Front cover for a walking robot's pelvis; 50 a year, dry rooms, no load but knocks.

Take the middle of the line through both hip pitch axes as datum, with x along that line, y back and z up. The frame behind is a box: y = ±45, z = −68 to 68 (its top plate reaches y = ±51 in the middle), with round side plates 117 mm across on the hip axis. A 100 mm waist drive stands on top. At the bottom a tongue comes forward. Its upper face is at z = −60, with two holes for 2.9 mm tapping screws at x = ±18, y = −56, driven from below through 4 mm of metal.

A rear cover meets this one at y = 5, and its two screws point forward at x = ±66, z = 96. The torso's cover turns above, lower edge at z = 124. Beside it the hip covers start at x = ±88 or further out, up to z = 61, and swing with the legs. The hip brackets turn about the hip axis from x = ±86 outward; their bevelled upper corners sweep up to z = 68 at x = ±86, 82 at ±92 and 88 at ±100.

Screws should stay out of sight from the front.

All four screws come from below or behind, so the front stays clean. Two posts stand on the frame's tongue, and two more at x = ±66 take the rear cover's screws. Those two are tied to the side walls by 9 mm ribs, because a long thin post could break off under a tapping screw.

The skin is ABS, printed, sanded and painted, 2.5 mm thick. A mould for fifty a year would not pay.

It is about 150 mm wide between the hip covers and flares to 208 mm at z = 122, above them and 2 mm under the turning torso. Its lower edge is well rounded. A flat facet runs across the top of the front.

Inside, a 119 mm bore along the hip axis clears the round side plates by 1 mm. Everything between y = −46 and the seam is cut away up to z = 75, so the cover slides on from the front over the box frame.

CAD program (build123d, mm):

```python
"""Pelvis shield."""

import math
from bisect import bisect
from collections import namedtuple
from functools import cache
from itertools import accumulate
from build123d import *

X, Y, Z = Vector(1, 0, 0), Vector(0, 1, 0), Vector(0, 0, 1)
LEFT, RIGHT = 1, -1
CUT, KEEP = Mode.SUBTRACT, Mode.INTERSECT
Motor = namedtuple("Motor", "d stack length gap_d bore rim rated peak rpm stator_grams rotor_grams")
Gears = namedtuple("Gears", "ratio width pin_circle roller throw grams")  # one cycloidal stage: ratio + 1 rollers in the ring, two opposed discs on the eccentric
Size = namedtuple("Size", "name family d motor gears bearing_bore bearing_kn pilot out_circle out_screw seat seat_circle seat_screw rear_circle rear_screw rear_angles")
LARGE = Size("Large", "Large", 114, Motor(100, 18, 28, 75, 62, 2.5, 2.9, 8.1, 2000, 520, 190), Gears(27, 15.5, 78, 4, 0.9, 540), 70, 9.8, 44, 58, 6, 8, 104, 5, 107, 4, (45, 135))
CLEAR = {2: 2.4, 2.5: 2.9, 3: 3.4, 4: 4.5, 5: 5.5, 6: 6.6}
TAPPING_PILOT = 2.3
WALL, SEAM = 2.5, 0.8
RELIEF = 0.1  # a print is so much fuller where it isn't sanded: its bearing faces are drawn back
POST_D, WELL_D, WELL_FLOOR, RIB = 10, 6.4, 3, 9
SPLIT = 5  # front and back halves meet so far behind the middle
PELVIS_ROWS = ((-54, -72, 72, -86, 84, 3.8, 0), (0, -74, 74, -93, 90, 3.8, 0), (40, -75, 75, -93, 90, 3.8, 0), (65, -79, 79, -90, 86, 3.4, 0),
               (90, -92, 92, -90, 80, 3, 0), (110, -101, 101, -91, 76, 2.8, 0), (122, -104, 104, -90, 74, 2.7, 0))
PELVIS_FACET = ((-90.5, 94), (-79, 122))  # a facet's crease and its end: y, z
PELVIS_HALF = 45
DECK_Z = 60
DECK = 8
UPRIGHT = Plane((0, 0, 0), x_dir=(0, 0, 1), z_dir=(0, 1, 0))  # rows: z, x0, x1, front, back, fullness, y of the widest line
LENGTHWISE = Plane((0, 0, 0), x_dir=(0, -1, 0), z_dir=(0, 0, 1))  # rows: -y, x0, x1, bottom, top, fullness, z of the widest line
SIDEWAYS = Plane.XY  # rows: x, front, back, bottom, top, fullness, z of the widest line
FAR = 600  # beyond every cover


def section(x, y0, y1, z0, z1, n, mid):
    """The outline across X at x: y0 to y1 wide at height mid, z0 to z1 high. n, above and below: 2 an ellipse, 3 full, 6 nearly square."""
    y, half, edges = (y0 + y1) / 2, (y1 - y0) / 2, []
    for high, power in zip((z1 - mid, z0 - mid), n):
        turns = [k * math.pi / 200 for k in range(201)]
        rise = [abs(math.sin(t)) ** (2 / power) if 0 < k < 200 else 0 for k, t in enumerate(turns)]
        fine = [(y + half * math.copysign(abs(math.cos(t)) ** (2 / power), math.cos(t)), mid + high * r) for t, r in zip(turns, rise)]
        run = [0, *accumulate(math.dist(a, b) for a, b in zip(fine, fine[1:]))]
        spots = [(bisect(run, s := run[-1] * k / 10) - 1, s) for k in range(1, 10)]
        inner = [[a + (b - a) * (s - run[i]) / (run[i + 1] - run[i]) for a, b in zip(fine[i], fine[i + 1])] for i, s in spots]
        ways = [Vector(0, 0, math.copysign(run[-1] / 10, way * high)) for way in (1, -1)]
        edges.append(Edge.make_spline([Vector(x, *p) for p in (fine[0], *inner, fine[-1])], ways, parameters=list(range(11)), scale=False))
    return Wire(edges)


def rounded(row, depth, how):
    """Rows that close an end over depth: as a "dome", as a "chin" near the front, as a barrel about "y" or "z", or "flat" with an edge of that radius."""
    x, y0, y1, z0, z1, n, mid = row
    y, z, out = (y0 + y1) / 2, z0 + 0.18 * (z1 - z0) if how == "chin" else mid, []
    for f in (0.12, 0.2, 0.3, 0.4, 0.5, 0.6, 0.7, 0.8, 0.87, 0.93, 0.97, 0.99, 1):
        fy, fz = {"y": (1 - (1 - f) ** 2 * 0.7, f), "z": (f, 1 - (1 - f) ** 3 * 0.6), "flat": (1, 1)}.get(how, (f, f))
        edge = abs(depth) * (1 - f) * (how == "flat")
        out.append((x + depth * (1 - math.sqrt(1 - f * f)), y + (y0 - y) * fy + edge, y + (y1 - y) * fy - edge, z + (z0 - z) * fz + edge, z + (z1 - z) * fz - edge, n, z + (mid - z) * fz))
    return out


def even(rows):
    """Rows at even steps, on curves that pass through the given ones and never overshoot them."""
    flat = [(*r[:5], *(r[5] if isinstance(r[5], tuple) else (r[5], r[5])), r[6]) for r in rows]
    steps = [math.hypot(b[0] - a[0], max(abs(v - u) for u, v in zip(a[1:5], b[1:5]))) for a, b in zip(flat, flat[1:])]
    rates = [[(v - u) / h for u, v in zip(a, b)] for a, b, h in zip(flat, flat[1:], steps)]
    slopes = [rates[0], *([2 * p * q / (p + q) if p * q > 0 else 0 for p, q in zip(a, b)] for a, b in zip(rates, rates[1:])), rates[-1]]
    out, count = [], min(max(round(sum(steps) / 17), 12), 24)
    for i in range(count):
        s, k = i * sum(steps) / (count - 1), 0
        while k < len(steps) - 1 and s > steps[k]:
            s, k = s - steps[k], k + 1
        t, h = s / steps[k], steps[k]
        r = [(1 + 2 * t) * (1 - t) ** 2 * a + t * (1 - t) ** 2 * h * p + t * t * (3 - 2 * t) * b + t * t * (t - 1) * h * q for a, b, p, q in zip(flat[k], flat[k + 1], slopes[k], slopes[k + 1])]
        out.append((*r[:5], (r[5], r[6]), r[7]))
    return out


@cache
def laid(rows, wall=0, start=None, end=None):
    """The rows of a body, or with a wall those of the room inside it, which runs past an open end."""
    if wall:
        near = [(rows[max(k - 1, 0)], rows[min(k + 1, len(rows) - 1)]) for k in range(len(rows))]
        rows = [(r[0], *(r[i] + wall * math.hypot(1, (b[i] - a[i]) / (b[0] - a[0])) * (1 if i % 2 else -1) for i in range(1, 5)), *r[5:]) for r, (a, b) in zip(rows, near)]
    rows = list(rows)
    for way, how in ((1, start), (-1, end)):
        first, *rest = rows[::way]
        first = (first[0] + way * (wall if how else -(wall > 0)), *first[1:])
        rows = ((rounded(first, way * max(how[0] - wall, 1), how[1]) if how else [first]) + rest)[::way]
    return even(rows)


@cache
def body(rows, wall=0, start=None, end=None, along="z"):
    """A smooth solid through rows. start, end: (depth, how) closes that end."""
    at = {"z": UPRIGHT, "y": LENGTHWISE, "x": SIDEWAYS}[along]
    return Solid.make_loft([at * section(*r) for r in laid(rows, wall, start, end)])


def block(x=(-FAR, FAR), y=(-FAR, FAR), z=(-FAR, FAR)):
    """A box between the given faces."""
    return Solid.make_box(x[1] - x[0], y[1] - y[0], z[1] - z[0], Plane((x[0], y[0], z[0])))


def rod(d, start, way, length=FAR):
    """A cylinder from start along way."""
    return Solid.make_cylinder(d / 2, length, Plane(start, z_dir=way))


def drum(d, x0, x1, edges=(0, 0), y=0, z=0):
    """A barrel about a line along x, with an edge radius at each end."""
    solid = rod(d, (x0, y, z), X, x1 - x0)
    for k, r in zip((0, -1), edges):
        if r:
            solid = solid.fillet(r, solid.edges().filter_by(GeomType.CIRCLE).group_by(Axis.X)[k])
    return solid


Fix = namedtuple("Fix", "at way m reach", defaults=(3, FAR))  # a cover screw: where the cover bears, the way out through it, its thread, the pillar's length


def foot_of(fix):
    return Vector(fix.at) + fix.way * RELIEF


def shell(outer, rooms, wells=(), posts=(), keep=None):
    """The outer bodies less their rooms, with wells for screw heads and posts for tapping screws; keep is the side of a seam."""
    pillars = [rod(POST_D * f.m / 3, foot_of(f), f.way, f.reach) for f in (*wells, *posts)]
    with BuildPart() as cover:
        for solid in outer:
            add(solid)
        if keep:
            add(keep.fuse(*pillars) if pillars else keep, mode=KEEP)
        for room in rooms:
            add(room.cut(*pillars) if pillars else room, mode=CUT)
        bores = [rod(CLEAR[f.m], Vector(f.at) - f.way, f.way, WELL_FLOOR * f.m / 3 + 1).fuse(rod(WELL_D * f.m / 3 + 0.3 * (f.m < 3), Vector(f.at) + f.way * (WELL_FLOOR * f.m / 3 - RELIEF), f.way)) for f in wells]
        bores += [rod(TAPPING_PILOT, Vector(f.at) - f.way, f.way, 12) for f in posts]
        if bores:
            add(bores, mode=CUT)
    return cover.part


def facet(line, wall=0):
    """What a flat facet takes off a body's front or back, or with a wall off its room."""
    a, b = (Vector(0, *p) for p in line)
    out = (b - a).cross(X).normalized()
    out *= math.copysign(1, out.Y * a.Y)
    return rod(FAR, a - out * wall, out)


def ribs(fixes):
    """They tie pillars along y to the side wall"""
    return [block(sorted((x, math.copysign(FAR, x))), sorted((y + way.Y * RELIEF, way.Y * FAR)), (z - RIB / 2, z + RIB / 2)) for (x, y, z), way, *_ in fixes]


def facing(fixes):
    """The same screws, seen from the piece that they go into."""
    return [Fix(f.at, -f.way, f.m) for f in fixes]


FRONT_HALF = block(y=(-FAR, SPLIT - SEAM / 2))
SHIELD_POSTS = [Fix((s * 18, -56, -DECK_Z), Z, 3, 16) for s in (LEFT, RIGHT)]
PELVIS_SEAM = [Fix((s * 66, SPLIT, 96), Y) for s in (LEFT, RIGHT)]
keep = FRONT_HALF
seam = facing(PELVIS_SEAM)
wells = ()
posts = facing(PELVIS_SEAM) + SHIELD_POSTS
feet = [rod(POST_D - 0.4, foot_of(f), f.way, 8) for f in SHIELD_POSTS]

with BuildPart() as half:
    add(shell([body(PELVIS_ROWS, start=(26, "flat")) - facet(PELVIS_FACET), *feet], [body(PELVIS_ROWS, WALL, start=(29, "flat")).cut(facet(PELVIS_FACET, WALL), *ribs(seam))], wells, posts, keep))
    add(drum(LARGE.d + 5, -FAR, FAR), mode=CUT)
    add(block(y=(-PELVIS_HALF - 1, PELVIS_HALF), z=(-FAR, DECK_Z + DECK + 7)), mode=CUT)

result = half.part
```
